A hinged plate under a 2 mm shelf is held up by two springs and pushed down by thumb; each spring needs a post through it that joins it to the plate. The shelf's hole is 8.6 mm. The plate is 2 mm thick, its upper face 7 mm below the shelf, with a 5.2 mm hole and an M5 nut 5 mm high beneath. The spring stands on the shelf, 12.5 mm outside and 10.7 mm inside, and must be held at 23 mm length. The plate's hinge is 25 mm from the post's axis, and the post itself must stop the plate at 9° of tilt. With two in each product, 3,000 are made a year, for use in an unheated cabinet.

A stepped bolt can guide the spring, set its length, clamp the plate and act as the stop, all in one turned piece. It is made of free-cutting steel 11SMnPb30 with a hexagon head and zinc plated.

The head, 13 mm across flats and 4 mm high, covers the spring and serves both thumb and spanner. Below it a 9.8 mm barrel, 18.2 mm long, guides the spring and ends 4.8 mm above the shelf. It is too thick for the 8.6 mm hole. At 9° its far edge, 29.9 mm from the hinge, has come down 29.9 x sin 9° = 4.7 mm and meets the shelf.

The next step is 7 mm in diameter, which leaves room to tilt in the hole. Its 13.8 mm length is the sum of 4.8 mm travel, 2 mm shelf and 7 mm gap, so it seats on the plate and fixes the spring at 23 mm.

A relief of 3.8 x 1.6 mm ends the M5 thread inside the plate's thickness, and the nut pulls up tight.

The part in FreeCAD (millimetres):

```python
"""Detent post."""

import math

import FreeCAD as App
import Part
from FreeCAD import Vector

SHELF_T = 2
DETENT_DROP = 7
POST_GAP = 4.8
DETENT_SPRING = dict(wire=0.9, outer=12.5, active_coils=7, free_length=35, fitted_length=23)


def hex_stud(flats, head, *steps):
    """A turned hexagon head on z = 0, and below it steps of (diameter, length)."""
    r = flats / 2 / math.cos(math.pi / 6)
    corners = [Vector(r * math.cos(i * math.pi / 3), r * math.sin(i * math.pi / 3), 0) for i in range(6)]
    hexagon = Part.Face(Part.makePolygon(corners + corners[:1]))
    stud = hexagon.extrude(Vector(0, 0, head))
    z = 0
    for d, length in steps:
        z -= length
        stud = stud.fuse(Part.makeCylinder(d / 2, length, Vector(0, 0, z)))
    stud = stud.removeSplitter()
    tip = min(stud.Faces, key=lambda f: f.CenterOfMass.z)
    return stud.makeChamfer(0.15 * d, tip.Edges)


POST = (13, 4, (9.8, DETENT_SPRING["fitted_length"] - POST_GAP), (7, POST_GAP + SHELF_T + DETENT_DROP), (3.8, 1.6), (5, 7))

result = hex_stud(*POST)
Part.show(result)
```
